Turning a knob must raise and lower a mower's cutting unit, and the setting must stay put under vibration. You design the screw between them; 20,000 a year.

Datum: top of the cover's neck, z up, mm.

- Cover: underside at z -9.5, guide bore 10.24 up to z -2.7, then a 13.3 gland for a 9.5 × 2 O-ring.
- Knob: rests on the neck. Its hexagon socket, 8 across flats, runs from z 10 to 24, and an M4 screw from above holds it down.
- Nut: brass, thread 12 with a lead of 3, 12 long. Its top 4 are bored to 12.5. Its top face must travel from z -43 to -13 and stop positively at both ends.
- The motor below rises to z -61.5.

The unit hangs with about 10 N. A user may force the knob with 1 N m against a stop. Damp air, some grass juice.

The screw must hold itself. With a lead of 3 mm on a mean diameter of 10.5 mm the thread climbs at 5.2°, below the friction angle of 6.8° at 0.12. The O-ring's drag adds to that.

A 17 mm collar, 3 mm thick, starts at z -13. It is the upper stop for the nut, and it keeps the screw from rising through the cover. The nut's wide bore passes over the plain 10 mm neck below the collar. The lower end is tapped M5, for a washer that stops the nut at the bottom. Forcing with 1 N m makes about 900 N there, or 63 MPa in an M5 screw.

The 10 mm shank squeezes the O-ring by 0.35 mm. Its end has a 20° lead-in with a rounded edge, so the ring isn't cut.

Collar and hexagon suit cold heading from 304 wire, with little waste at this volume. The thread is rolled, and both ends are drilled and tapped.

CAD program (CadQuery, mm):

```python
"""Height spindle. Here z counts from the floor: the top of the cover's neck, the brief's datum, lies at z = 198."""

import math
import cadquery as cq

TRAVEL = 15
LEAD = 3
NUT_Z = 158
NUT_TOP = 170
SPINDLE_D = 12
SHANK_D = 10
COLLAR_Z = NUT_TOP + TRAVEL
HEX_Z = 208
SPINDLE_TOP = 222
HEX_AF = 8
COLLAR_D, COLLAR_TOP = 17, COLLAR_Z + 3
LEAD_IN, LEAD_IN_ANGLE, LEAD_IN_R = 1, 20, 1  # for the O-ring, on the shank's end (ISO 3601-2): length, angle, radius of its edge
KNOB_THREAD = 9
STOP_THREAD = 10


def slope(degrees):
    return math.tan(math.radians(degrees))


SPINDLE_FROM = NUT_Z - TRAVEL
SPINDLE_THREAD = COLLAR_Z - LEAD - 0.5

profile = (
    cq.Sketch()
    .polygon([
        (0, SPINDLE_FROM),
        (SPINDLE_D / 2, SPINDLE_FROM),
        (SPINDLE_D / 2, SPINDLE_THREAD),
        (SHANK_D / 2, SPINDLE_THREAD),
        (SHANK_D / 2, COLLAR_Z),
        (COLLAR_D / 2, COLLAR_Z),
        (COLLAR_D / 2, COLLAR_TOP),
        (SHANK_D / 2, COLLAR_TOP),
        (SHANK_D / 2, HEX_Z - LEAD_IN),
        (SHANK_D / 2 - LEAD_IN * slope(LEAD_IN_ANGLE), HEX_Z),
        (0, HEX_Z),
        (0, SPINDLE_FROM),
    ])
    .vertices(cq.selectors.NearestToPointSelector((SHANK_D / 2, HEX_Z - LEAD_IN, 0)))
    .fillet(LEAD_IN_R)
)

spindle = cq.Workplane("XZ").placeSketch(profile).revolve(360, (0, 0), (0, 1))
spindle = spindle.union(
    cq.Workplane("XY")
    .workplane(offset=HEX_Z)
    .polygon(6, HEX_AF / math.cos(math.radians(30)))
    .extrude(SPINDLE_TOP - HEX_Z)
)
spindle = spindle.faces(">Z").workplane(origin=(0, 0, SPINDLE_TOP)).cboreHole(3.3, 4, KNOB_THREAD, KNOB_THREAD + 3)
spindle = spindle.faces("<Z").workplane(origin=(0, 0, SPINDLE_FROM)).cboreHole(4.2, 5, STOP_THREAD, STOP_THREAD + 3)

result = spindle
```
